The small doors of a glovebox's bottle lock are shut by a toggle latch. A hand lever pushes a pivoted nose through a pair of these parts, one on each side of the lever.

- They join two 5 mm dowel pins, one through the lever and one through the nose, whose centres are 25 mm apart. Both pins turn freely in lever and nose, and must not slide out against the latch's side walls.
- Lever and nose are 12 mm wide and move in a channel 16.6 mm wide, which leaves 2.3 mm on each side.
- As the latch works, the pins' centres come down to 6 mm above the channel's floor.
- The lever turns on a fixed 5 mm pin that crosses the whole channel, 8 mm from the centre of the lever's dowel. The parts must pass it.
- With the door shut, each part is pressed endwise with about 700 N, an estimate from the force that squeezes the door seal.
- Room air or dry inert gas, and many cycles a day.
- 1200 a year.

Each link is a small strut between two pins, and it also has to keep those pins in place. A flat piece of 304 sheet does both. It is laser cut, its holes are reamed, and it is tumbled to take the edges off.

- **Holes:** 4.97 mm, a press fit on the 5 mm dowels. The two links hold the pins between them, so no clips are needed in the narrow channel.
- **Thickness:** 2 mm, which leaves 0.3 mm of running clearance on each side of the lever.
- **Width:** 10 mm with round ends. The 5 mm end radius passes the channel's floor with 1 mm to spare, and the lever's pivot pin with 0.5 mm.
- **Stress:** 700 N on 5 x 2 mm of pin bearing is 70 MPa, well under the steel's yield of about 200. At 25 mm between pins the strip is too short to buckle at this load.

The model, in OpenSCAD:

```openscad
// Latch link.

$fn = 96;

LATCH_PIN_D = 5;
NOSE_PIN = [66, 22];
LEVER_PIVOT = [34, 30];
CRANK = 8;
CRANK_ANGLE = -11;
LINK_T = 2;
PIN_TIGHT = 4.97;

function polar(r, angle) = [r * cos(angle), r * sin(angle)];

CRANK_PIN = LEVER_PIVOT + polar(CRANK, CRANK_ANGLE);
LINK = norm(NOSE_PIN - CRANK_PIN);

linear_extrude(LINK_T, center = true)
    difference() {
        hull()
            for (x = [0, LINK])
                translate([x, 0]) circle(LATCH_PIN_D);
        for (x = [0, LINK])
            translate([x, 0]) circle(d = PIN_TIGHT);
    }
```
